Where a drone's top cover meets its nose shell, the two thin ASA fronts need a screwed joint from outside. Two points per drone, 400 a year.

Datum is the cover's outer face at its lower edge; z is up and depth runs inward. The cover's wall is 2.5 mm, up to 2.6 with tolerance, and leans back 3°. A 3.4 mm hole for an M3 screw is at z 7, square to the wall.

The nose shell ends at z -1.4, where its top bends forward into a rim under the cover's edge. Its flat inner face begins below that bend, at z -7; it is 5.1 mm deep there and moves inward by 1.5° going down. The cover stays on the drone while the nose comes up from below, so whatever you add must belong to the nose and slip behind the cover.

At a hard landing each point carries about 10 N. There is free space behind, but the edge of an aerial lies 19 mm to one side of the screw's axis.

The joint is a tongue glued inside the nose that rises behind the cover and holds a thread. Two walls at different depths and angles make it a stepped little shape, which I sinter in PA12.

It is 12 mm wide. It reaches down to z -21, and from z -7 it lies on the nose's flat inner wall with 0.1 mm for adhesive: 14 x 12 = 168 mm² of bond for 10 N. It thins to 2 mm at the bottom.

Above the seam it rises 13 mm and steps forward to the cover's inner face, following its 3° lean, so the screw draws the cover onto solid nylon and does not bend it. There it is 6 to 7 mm thick. A 4 mm hole at z 7 takes a heat-set M3 insert, 4 mm long, since a thread cut in nylon would wear with repeated service. The tab is symmetrical, so left and right are alike.

CAD program (CadQuery, mm):

```python
"""Brow tab, drawn in the drone's axes: the brief's datum lies at y -367, z 707, and depth runs along +y."""

import math
import cadquery as cq

EAST = (1, 0, 0)


def sin(angle):
    return math.sin(math.radians(angle))


def cos(angle):
    return math.cos(math.radians(angle))


def tan(angle):
    return math.tan(math.radians(angle))


INSERT_D = {3: 4, 4: 5.6}
ARM_Z = 677
BEAM_H = 60
FRAME_TOP = ARM_Z + BEAM_H / 2
DRAFT = 1.5
COVER_DRAFT = 3
COVER_WALL = 2.5
COVER_PLAN = [(79, -367), (96, -361), (242, -208), (242, -128)]
COVER_INSIDE = COVER_WALL + 0.1  # the free face of the formed sheet, with its tolerance
COVER_SEAL = (2.4, 1.4)
NOSE_TOP = FRAME_TOP - COVER_SEAL[1]
BROW_UP = 7
GLUE_GAP = 0.1
BROW_TAB = (12, 13, 21)
BROW = cq.Plane(origin=(0, COVER_PLAN[0][1], FRAME_TOP), xDir=EAST, normal=(0, -cos(COVER_DRAFT), sin(COVER_DRAFT)))


(width, up, down), front = BROW_TAB, COVER_PLAN[0][1] + COVER_INSIDE
glued = [(COVER_PLAN[0][1] + 2 * COVER_WALL + GLUE_GAP + (NOSE_TOP - z) * tan(DRAFT), z) for z in (FRAME_TOP - 1, FRAME_TOP - down)]

# takes a screw of the top cover
tab = (
    cq.Workplane("YZ")
    .polyline([
        *glued,
        (front + 5, FRAME_TOP - down),
        (front + 7, FRAME_TOP),
        (front + 7, FRAME_TOP + up),
        *[(front + z * tan(COVER_DRAFT), FRAME_TOP + z) for z in (up, 1)],
    ])
    .close()
    .extrude(width / 2, both=True)
    .cut(cq.Workplane(BROW).center(0, BROW_UP).circle(INSERT_D[3] / 2).extrude(-12))
)

result = tab
```
